We need the housing in which a tow bar's head rolls. It is welded into a square steel tube, 41.6 mm inside and 50.8 mm outside. Measure from its front face, along the roll axis.

- The tube's end lies at 23 mm. A 5 mm end plate with a 47.4 mm hole sits just ahead of it, from 18 to 23 mm.
- The tube has two 14 mm holes at 78 mm for plug welds, and a 5 mm grease hole at 60 mm.
- A stem turns inside on two bronze bushes. The front one is 35 × 39 × 20 mm, with a 47 × 2 mm collar on the front face. The rear one is 28 × 32 × 20 mm and ends at 90 mm, where a 40 mm thrust washer bears.

The worst load is 17.8 kN at 30° to the axis, acting 90 mm ahead of the front face. It is outdoors, in salt. 3,000 a year.

The seat must weld to the tube and hold two bushes in line, so it is S355, turned from bar. The bushes' seats are bored after welding, which would otherwise pull them out of line.

Outside, a 47 mm head fits the end plate's hole, and its shoulder rests on the tube's end, so that braking thrust doesn't hang on the welds. Behind it a 41.1 mm spigot slides into the tube with 0.5 mm to spare.

The bore steps down from 39 to 36 to 32 mm, with a lead-in at each seat. Both bushes can therefore be pressed in from the front, the end within easy reach after welding. A 5 mm hole through one side at 60 mm lets grease in between them.

The front bush carries about 21 kN where the wall is only 4 mm. The end plate's hole leaves no room for more, so this rim is the weak spot.

The part in CadQuery (millimetres):

```python
"""Swivel seat."""

import cadquery as cq

SHANK_FROM = 113
OIL_X, OIL_D = 150, 5  # grease goes in here, between the swivel's bushes
PITCH_X = 58
SHOULDER_X = 30
SEAT_D, SEAT_SPIGOT, SEAT_LONG, SEAT_BORE = 47, 41.1, 90, 36
FRONT_D = 35
REAR_D = 28
BUSH_LONG = 20
BUSH_WALL = 2
SEAT_X = PITCH_X + SHOULDER_X + BUSH_WALL
SEAT_OUT = SHANK_FROM - SEAT_X


def turned(points):
    """A solid of revolution from (radius, length) points."""
    return cq.Workplane("XZ").polyline(points).close().revolve(360, (0, 0), (0, 1))


SEAT = [
    (SEAT_D / 2 - 0.5, 0),
    (SEAT_D / 2, 0.5),
    (SEAT_D / 2, SEAT_OUT),
    (SEAT_SPIGOT / 2, SEAT_OUT),
    (SEAT_SPIGOT / 2, SEAT_LONG - 0.5),
    (SEAT_SPIGOT / 2 - 0.5, SEAT_LONG),
]


def seat_bore(stock=0):
    """It narrows toward the back, with a lead-in at each step: both bushes are pressed in from the front."""
    front, rear, step = FRONT_D / 2 + BUSH_WALL - stock, REAR_D / 2 + BUSH_WALL - stock, SEAT_LONG - BUSH_LONG
    return [
        (front + stock + 0.5, 0),
        (front, 0.5 + stock),
        (front, BUSH_LONG - 1),
        (SEAT_BORE / 2, BUSH_LONG - 1),
        (SEAT_BORE / 2, step - 3),
        (rear, step + 1.5 * stock),
        (rear, SEAT_LONG),
    ]


oil_hole = cq.Workplane("XZ", origin=(0, 0, OIL_X - SEAT_X)).circle(OIL_D / 2).extrude(SEAT_D)

result = turned([*SEAT, *seat_bore()[::-1]]).cut(oil_hole)
```
